Forty a year of a simple connecting piece, two to a furnace. They tie the anchorage of an air cylinder to the vessel's front saddle.

Take depths rearward from the door's seal plane and radii from the vessel's axis. The cylinder's pin is welded into an upright bracket plate, 130 mm wide, which lies at depths 0 to 20 and spans radii 905 to 1,280. The saddle's flat front plate begins at depth 160 and covers the whole area behind the bracket. The pair of connecting pieces must bridge this space, one at each edge of the bracket.

Inside them a locking ring of 890 mm radius turns, as deep as 135 mm. Nothing may touch it.

The cylinder pushes with 3.0 kN at radius 1,242, 55 mm in front of the seal plane and at 51° to the bracket's radial centre line. The parts stay dry and near room temperature.

Two plain rectangles turn bracket and saddle into a box that is open at two sides. Each is 140 mm long, exactly the space between the two plates, and 12 mm thick.

In the radial direction each plate runs from 905 to 1,220 mm. The inner edge thus stays 15 mm clear of the turning ring. The 315 mm of width gives long welds at both ends and makes the pair stiff against the push along the bracket.

Across the bracket the plates are weaker, so I check that direction. The push there is 3.0 × sin 51° = 2.3 kN, shared by two plates held at both ends: 1,170 N × 70 mm / (315 × 12² / 6) = 11 MPa. S355 has plenty in reserve and welds to both neighbours.

There is nothing to bend or drill. The rectangle is laser-cut from plate and painted with the vessel.

The model, in CadQuery:

```python
"""Lower cheek."""

import cadquery as cq

SADDLE_Y = (160, 1950)
PIVOT_PLATE = 20
BRACKET_FOOT_R = 905
CHEEK_THICK = 12
LOWER_CHEEK_R = 1220

result = (
    cq.Workplane("XY", origin=(0, PIVOT_PLATE, BRACKET_FOOT_R))
    .box(
        CHEEK_THICK,
        SADDLE_Y[0] - PIVOT_PLATE,
        LOWER_CHEEK_R - BRACKET_FOOT_R,
        centered=(True, False, False),
    )
)
```
